Five times a year a walking robot of 2.2 kg needs a base for its left foot, to carry the ankle's servo and bearing. From the table under the ankle (x outward, y back, z up), the ankle axis runs along y at z = 14.6. The servo lies flat, case from x = -10.1 to 30.3 and 20 mm high, its ears' front faces at y = -26.6, with holes at x = -14.65 and 34.85, z = 14.6 ± 5. The shin's 20 mm tongue turns between y = -10 and 10, and its 10.5 mm bush reaches back to y = 18.5. A cover from x = -26.5 to 56.5 and y = -76 to 37, with 2.4 mm walls, stands on four screw points at x = -17.5 and 47.5, y = -62 and 28, z = 6.6; a toe panel takes M3 screws at x = -19.5 and 49.5, z = 7.5, its inner face at y = -73.6. A 1 mm pad goes underneath, and the servo stalls at 1.96 N m.

Everything stands on one flat plate, so PETG printed with the underside on the bed suits it; only the counterbores need support. The plate is 3.6 mm thick, and its top at z = 4.6 also bears the servo's case.

Two posts, 8 mm deep, take the ear screws. If they carried the whole stall torque, each would see 1.96 / 0.0495 = 40 N. Under the shin's tongue the plate is hollowed by 1 mm, which gives the tongue 1 mm of clearance and leaves 2.6 mm of plate.

Behind the tongue a post 18 mm wide and 6 mm thick holds the bush in a 10.85 mm bore. That bore lies on its side in the printer, so it has a 45° roof instead of support.

The cover's screws come from below, with their heads sunk 2.6 mm to stay clear of the table. Raised bosses keep 3 mm of material above the heads. Two lugs with brass inserts take the toe panel.

CAD program (OpenSCAD, mm):

```openscad
// Left sole.

$fn = 96;

EPS = 0.01;

WALL = 2.4;  // shells and panels: four beads
PLAY = 0.2;  // printed pieces that are pushed together
RUN = 0.35;
GAP = 0.5;  // between faces that pass each other
LEAD = 0.4;  // lead-in chamfers
CLEAR_3 = 3.4;
PILOT_22 = 1.75;
SINK_29 = 6.2;  // counterbore for a pan head
SINK_29_H = 2.6;
INSERT_D = 4;
INSERT_L = 5;
SERVO_L = 40.4;
SERVO_W = 20;
SERVO_NEAR = 10.1;  // from the output's axis to the near end
SERVO_FAR = SERVO_L - SERVO_NEAR;
SERVO_UP = 10;
EAR_PITCH = 49.5;
EAR_ACROSS = 10;
FAR_HOLES = [for (s = [-1, 1]) [SERVO_NEAR - SERVO_L / 2 - EAR_PITCH / 2, s * EAR_ACROSS / 2]];
NEAR_HOLES = [for (p = FAR_HOLES) [p[0] + EAR_PITCH, p[1]]];
COLLAR_H = 1.6;
SPLINE_H = 3.8;
SPLINE_TIP = SERVO_UP + COLLAR_H + SPLINE_H;
HORN_WEB = 1.2;
HORN_TOP = SPLINE_TIP + HORN_WEB;
DISC_D = 20;
LIMB_W = 20;
BLOCK_IN = SERVO_FAR + PLAY;  // the block under the far ear
BLOCK_OUT = 38;
BUSH_D = 10.5;
FOOT_IN = 26.5;
FOOT_OUT = 56.5;
TOE_Y = -76;
HEEL_Y = 37;
PAD_T = 1;
SOLE_T = 3.6;
SOLE_TOP = PAD_T + SOLE_T;
ANKLE_Z = SOLE_TOP + SERVO_W / 2;
ANKLE_SERVO_Y = -LIMB_W / 2 - HORN_TOP;
FOOT_MID = (FOOT_OUT - FOOT_IN) / 2;
SOLE_RELIEF = 1;  // under the shin's tongue and the horn with its screws
RELIEF_L = 25.5;
POST_L = 8;  // posts under servo ears
IDLER_POST_W = 18;
IDLER_POST_T = 6;
TOE_SCREW_X = 34.5;
TOE_SCREW_Z = 7.5;
SOLE_SCREWS = [for (s = [-1, 1], y = [-62, 28]) [FOOT_MID + s * 32.5, y]];
SOLE_BOSS_D = 9;
SOLE_BOSS_TOP = 6.6;

inset = WALL + PLAY;
top = ANKLE_Z + SERVO_W / 2;
posts = [ANKLE_SERVO_Y - POST_L, ANKLE_SERVO_Y];
face = LIMB_W / 2 + GAP;
foot = SOLE_TOP - EPS;  // whatever stands on the sole is sunk into it a little

// A box between two values on each axis.
module block(x, y, z) {
    translate([x[0], y[0], z[0]])
        cube([x[1] - x[0], y[1] - y[0], z[1] - z[0]]);
}

// The lead-in at the mouth of a hole that goes up from z = 0.
module lead_in(d) {
    translate([0, 0, -EPS])
        cylinder(r1 = d / 2 + LEAD + EPS, r2 = d / 2, h = LEAD + EPS);
}

// A hole up from a face at z = 0.
module bore(d, depth) {
    translate([0, 0, -EPS])
        cylinder(d = d, h = depth + EPS);
}

// A bearing bore that lies on the filament printer: its roof is two slopes of
// 45 degrees and a short bridge, so that no support roughens it.
module lying_bore(d, depth) {
    flank = d / sqrt(8);
    roof = d / 2 + LEAD;
    bridge = 2 * flank - roof;
    translate([0, 0, -EPS])
        linear_extrude(depth + 2 * EPS)
            hull() {
                circle(d = d);
                polygon([[-flank, flank], [flank, flank], [bridge, roof], [-bridge, roof]]);
            }
    lead_in(d);
}

module plate() {
    x = [inset - FOOT_IN, FOOT_OUT - inset];
    y = [TOE_Y + WALL, HEEL_Y - inset];
    difference() {
        hull() {
            block([x[0] + LEAD, x[1] - LEAD], y, [PAD_T, SOLE_TOP]);
            block(x, [y[0] + LEAD, y[1] - LEAD], [PAD_T, SOLE_TOP]);
        }
        translate([0, face, ANKLE_Z])
            rotate([90, 0, 0])
                cylinder(d = DISC_D + 2 * SOLE_RELIEF, h = RELIEF_L);
    }
}

module idler_post() {
    translate([0, face + IDLER_POST_T, ANKLE_Z])
        rotate([90, 0, 0])
            linear_extrude(IDLER_POST_T)
                hull() {
                    circle(d = IDLER_POST_W);
                    translate([-IDLER_POST_W / 2, foot - ANKLE_Z])
                        square([IDLER_POST_W, ANKLE_Z - foot]);
                }
}

// Carries the ankle servo on two posts, the ankle's idler post, and the lugs of the toe panel.
module left_sole() {
    difference() {
        union() {
            plate();
            block([BLOCK_IN, BLOCK_OUT], posts, [foot, top]);
            block([-SERVO_NEAR - PLAY - BLOCK_OUT + BLOCK_IN, -SERVO_NEAR - PLAY], posts, [foot, top]);
            idler_post();
            for (x = [-TOE_SCREW_X, TOE_SCREW_X])
                block([FOOT_MID + x - 4, FOOT_MID + x + 4],
                      [TOE_Y + WALL, TOE_Y + WALL + POST_L],
                      [foot, TOE_SCREW_Z + 4]);
            for (p = SOLE_SCREWS)
                translate([p[0], p[1], foot])
                    cylinder(d = SOLE_BOSS_D, h = SOLE_BOSS_TOP - foot);
        }

        for (p = concat(FAR_HOLES, NEAR_HOLES))
            translate([-p[0], ANKLE_SERVO_Y, ANKLE_Z + p[1]])
                rotate([90, 0, 0]) {
                    bore(PILOT_22, POST_L + EPS);
                    lead_in(PILOT_22);
                }

        translate([0, face + IDLER_POST_T, ANKLE_Z])
            rotate([90, 0, 0])
                lying_bore(BUSH_D + RUN, IDLER_POST_T);

        for (x = [-TOE_SCREW_X, TOE_SCREW_X])
            translate([FOOT_MID + x, TOE_Y + WALL, TOE_SCREW_Z])
                rotate([-90, 0, 0])
                    bore(INSERT_D, INSERT_L + 1.5);

        for (p = SOLE_SCREWS)
            translate([p[0], p[1], PAD_T]) {
                bore(CLEAR_3, SOLE_BOSS_TOP);
                bore(SINK_29, SINK_29_H);
            }
    }
}

left_sole();
```
